To keep a small underwater vehicle upright, lift is wanted as high as possible, in the hatch over its pressure tube: at least 160 g from each of four equal pieces, 120 pieces a year, at 300 m depth. The hatch frame is 147 mm wide inside and the tube's top lies at z = 281; the lid's underside is at z = 316 in the middle of the hatch (y = 230) and falls to z = 309 at 73 mm to the side and 136 mm fore or aft. Two clamps round the tube, each 12 mm thick and centred on y = 90 and 170, rise to z = 290 and must stay clear.

The room is a flat space between tube and lid, broken by two clamps. A plain block that fits between the clamps can be used everywhere, so all four are alike and only need sawing and a rub on abrasive paper.

The clear length between the clamps is 164 − 96 = 68 mm; the block takes 62 mm. Its width of 146.8 mm leaves 0.1 mm of adhesive on each side. That is finer than a saw holds in foam, so the width is sawn about 0.5 mm full and rubbed down until the block slides into the frame. From z = 282 to 308 it is 26 mm high: 1 mm above the tube and about 1 mm under the lowest corner of the lid, so the top can stay flat.

The foam must keep its volume at 30 bar, which calls for a subsea grade of about 250 kg/m³. Each block then lifts 0.237 litres × 0.775 = 184 g.

The part in build123d (millimetres):

```python
"""Hatch float, at its true height z; y = 0 is the middle of its length, and the four blocks sit at y = 130, 209, 272 and 335 in the vehicle."""

from build123d import *

BOND = 0.1  # adhesive line
HATCH_W = 186
HATCH_WALL = 19.5
HATCH_FLOAT = (282, 308, 62)
OUTLET_THREAD = (9.73, 0.907, 6)
PITCH = {2.5: 0.45, 3: 0.5, 4: 0.7, 5: 0.8, 6: 1, 8: 1.25, OUTLET_THREAD[0]: OUTLET_THREAD[1], 10: 1.5, 12: 1.75}


def half_section(points):
    """The sketch of a turned piece from (radius, z); a third number is the radius of the arc that leads there."""
    with BuildSketch(Plane.XZ) as sketch:
        with BuildLine():
            for a, b in zip(points, points[1:] + points[:1]):
                if len(b) > 2:
                    RadiusArc(a[:2], b[:2], b[2])
                else:
                    Line(a[:2], b)
        make_face()
    return sketch.sketch


def turned(points):
    with BuildPart() as piece:
        revolve(half_section(points), Axis.Z)
    return piece.part


def drilled(holes):
    """What the drills, taps and countersinks of a list of holes take away."""
    out = []
    for place, d, depth, tap, sink, flat in holes:
        r = (d - PITCH[d]) / 2 if tap else d / 2
        mouth = [(sink / 2, 0.01), (sink / 2, 0), (d / 2, (d - sink) / 2)] if sink else [(d / 2, 3)]
        thread = [(d / 2, -tap), (r, -tap)] if 0 < tap < depth else []
        r = d / 2 if tap >= depth else r
        out.append(place * turned([(0, mouth[0][1]), *mouth, *thread, (r, -depth), (0, -depth - (0 if flat else 0.6 * r))]))
    return out


def across(y):
    """A sketch plane across the hull: x to port, y up; it extrudes forward."""
    return Plane.XZ.offset(-y)


def hatch_float_outline():
    (low, top, _), x = HATCH_FLOAT, HATCH_W / 2 - HATCH_WALL - BOND
    return [(-x, top), (x, top), (x, low), (-x, low)]


outline = hatch_float_outline()
start = 0
end = HATCH_FLOAT[2]
holes = ()

with BuildPart() as block:
    with BuildSketch(across((end - start) / 2)):
        Polygon(*outline[::-1], align=None)
    extrude(amount=end - start)
    if holes:
        add(drilled(holes), mode=Mode.SUBTRACT)

result = block.part
```
